Inside a robot's turret the cable harness divides. This part holds four plug pairs and ties down the branches. Datum: the turning axis at the turret's floor; x back, y toward the arm, z up.

- It fastens to a bracket's front face at x = 9.3, by M5 screws at y ±22, z 112.
- A Ø14 bundle rises on the axis. Its clamp covers y up to 20, z 124 to 136 on that face.
- Plug openings: two of 19.3 × 7.3 and two of 22.3 × 7.3, ahead of the bundle, plugged vertically.
- Branches to tie: at y ±52, z 150 by the bracket; at x −82, y −26, z 91; at x −60, y 22, z 165.
- Room: ahead of x −34, a wall at y −38; a motor ahead of x −89 above z 135.
- Light cable loads, with vibration. 300 a year.

Plugs that mate vertically want a level shelf, while bracket and upper branches want upright faces. One laser-cut blank of 2 mm DC01 gives both with square bends, and is then zinc plated.

The shelf lies at z 95 and is 62 mm wide. A notch 30 mm wide leaves 8 mm round the rising bundle. The four openings sit in two rows 16 mm apart, which leaves 8.7 mm of metal between rows.

Two ears fold up against the bracket, one on each side of the notch. Above the screws they swing outward, clear of the bundle's clamp, and end in tie holes at y ±44. A cable tie goes through the hole and round the edge beside it. At the front, part of the shelf folds up to z 175 for the high branch. The rest runs on flat as a tongue to x −90, below the motor.

CAD program (FreeCAD, mm):

```python
"""Turret plug plate."""

import math
import FreeCAD as App
import Part
from FreeCAD import Vector

CLEAR = {3: 3.4, 4: 4.5, 5: 5.5, 6: 6.6, 8: 9, 10: 11, 12: 14}
COUPLING_CUTS = {"motors": (19.3, 7.3), "encoders": (22.3, 7.3)}
LARGE_CLIP = 14
CLIP_WALL = 2.3
TIE_HOLE = 6
PLUG_PLATE_T, PLUG_PLATE_SCREWS, BEND_RELIEF = 2, [(112, -22), (112, 22)], 3  # thickness, screws (height, across) and the width of the slit beside a bend
SHELF_Z, SHELF_HALF, SHELF_BACK, SHELF_WINDOW, UPRIGHT_TOP, TONGUE_END, TONGUE_W = 95, 31, -66, 15, 175, -90, 19  # the turret's plate


def fore(x, y=0, z=0):
    return App.Placement(Vector(x, y, z), App.Rotation(Vector(0, 1, 0), -90))


def outline(points):
    """A face through points (x, y) or (x, y, corner radius)."""
    corners = [Vector(p[0], p[1], 0) for p in points]
    starts, ends, edges = [], [], []
    for i, p in enumerate(points):
        corner = corners[i]
        if len(p) > 2:
            r = p[2]
            back = (corners[i - 1] - corner).normalize()
            ahead = (corners[(i + 1) % len(corners)] - corner).normalize()
            half = back.getAngle(ahead) / 2
            start = corner + back * (r / math.tan(half))
            end = corner + ahead * (r / math.tan(half))
            middle = corner + (back + ahead).normalize() * (r / math.sin(half) - r)
            starts.append(start)
            ends.append(end)
            edges.append(Part.Arc(start, middle, end).toShape())
        else:
            starts.append(corner)
            ends.append(corner)
            edges.append(None)
    loop = []
    for i, arc in enumerate(edges):
        if arc:
            loop.append(arc)
        loop.append(Part.LineSegment(ends[i], starts[(i + 1) % len(starts)]).toShape())
    return Part.Face(Part.Wire(loop))


def both_sides(half):
    return [*half, *[(p[0], -p[1], *p[2:]) for p in half[::-1] if p[1]]]


def prism(sketch, z0, z1, on=App.Placement()):
    solid = sketch.translated(Vector(0, 0, z0)).extrude(Vector(0, 0, z1 - z0))
    return solid.transformed(on.toMatrix())


def across(sketch, y0, y1):
    return prism(sketch, -y0, -y1, App.Placement(Vector(0, 0, 0), App.Rotation(Vector(1, 0, 0), 90)))


def rectangle(size, r, at=(0, 0)):
    face = outline(both_sides([(-size[0] / 2, size[1] / 2, r), (size[0] / 2, size[1] / 2, r)]))
    return face.translated(Vector(at[0], at[1], 0))


def disc(d, at=(0, 0)):
    return Part.Face(Part.Wire(Part.makeCircle(d / 2, Vector(at[0], at[1], 0))))


BRACKET_X = LARGE_CLIP / 2 + CLIP_WALL
EAR_FACE = fore(BRACKET_X - PLUG_PLATE_T)
EAR_FOOT = SHELF_Z + 3 * PLUG_PLATE_T
EAR = [(EAR_FOOT, SHELF_HALF), (114, SHELF_HALF), (134, 58, 4), (160, 58, 4), (160, 36, 4), (130, 36), (120, 25), (120, SHELF_WINDOW, 3), (EAR_FOOT, SHELF_WINDOW)]
EAR_TIES, UPRIGHT_TIE, TONGUE_TIE = [(150, -44), (150, 44)], (UPRIGHT_TOP - 10, 14), (TONGUE_END + 8, -18)
TUB_PLUGS = {(pair, kind): (x, y) for pair, x in (("elbow", -32), ("wrist", -48)) for kind, y in (("motors", -14.5), ("encoders", 14.5))}


def pierced(shape, screws=(), ties=(), openings=()):
    holes = [*[disc(CLEAR[5], at) for at in screws], *[disc(TIE_HOLE, at) for at in ties], *openings]
    return shape.cut(holes).Faces[0]


def plate_ears():
    """(height, across): they lie on the bracket, and carry the ties of J1's leads and of the bundle that goes on."""
    return [pierced(outline([(z, way * y, *r) for z, y, *r in EAR]), PLUG_PLATE_SCREWS, EAR_TIES) for way in (-1, 1)]


def plate_shelf(front, back):
    """In plan, with a window round the J1 bundle and a tongue for the tie of J2's leads. Here front is the edge at the bracket, and back the one toward -x."""
    edge, root = TONGUE_W - SHELF_HALF, SHELF_BACK + 2 * PLUG_PLATE_T
    shape = outline([(front, -SHELF_HALF), (front, SHELF_HALF), (back, SHELF_HALF), (back, edge + BEND_RELIEF), (root, edge + BEND_RELIEF), (root, edge), (TONGUE_END, edge, 4), (TONGUE_END, -SHELF_HALF, 4)])
    plugs = [rectangle(COUPLING_CUTS[kind][::-1], 0.3, at) for (_, kind), at in TUB_PLUGS.items()]
    return pierced(shape, ties=[TONGUE_TIE], openings=[rectangle((4 * SHELF_WINDOW, 2 * SHELF_WINDOW), 10, (SHELF_WINDOW, 0)), *plugs])


def plate_upright():
    """(height, across): the arm's harness is tied to it."""
    edge = TONGUE_W + BEND_RELIEF - SHELF_HALF
    return pierced(outline([(EAR_FOOT, edge), (UPRIGHT_TOP, edge, 4), (UPRIGHT_TOP, SHELF_HALF, 4), (EAR_FOOT, SHELF_HALF)]), ties=[UPRIGHT_TIE])


def fold(u, v, way_u, way_v):
    """The section of a plug plate's square bend, from its outer corner."""
    t = PLUG_PLATE_T
    return outline([(u + way_u * a, v + way_v * b, *r) for a, b, *r in ((0, 0, 2 * t), (3 * t, 0), (3 * t, t), (t, t, t), (t, 3 * t), (0, 3 * t))])


t = PLUG_PLATE_T
shelf = prism(plate_shelf(BRACKET_X - 2 * t, SHELF_BACK + t), SHELF_Z, SHELF_Z + t)
folds = [across(fold(BRACKET_X, SHELF_Z, -1, 1), way * SHELF_WINDOW, way * SHELF_HALF) for way in (-1, 1)]
folds.append(across(fold(SHELF_BACK - t, SHELF_Z, 1, 1), TONGUE_W + BEND_RELIEF - SHELF_HALF, SHELF_HALF))
ears = [prism(ear, 0, -t, EAR_FACE) for ear in plate_ears()]
upright = prism(plate_upright(), 0, t, fore(SHELF_BACK))

result = shelf.multiFuse([*folds, *ears, upright]).removeSplitter()
Part.show(result)
```
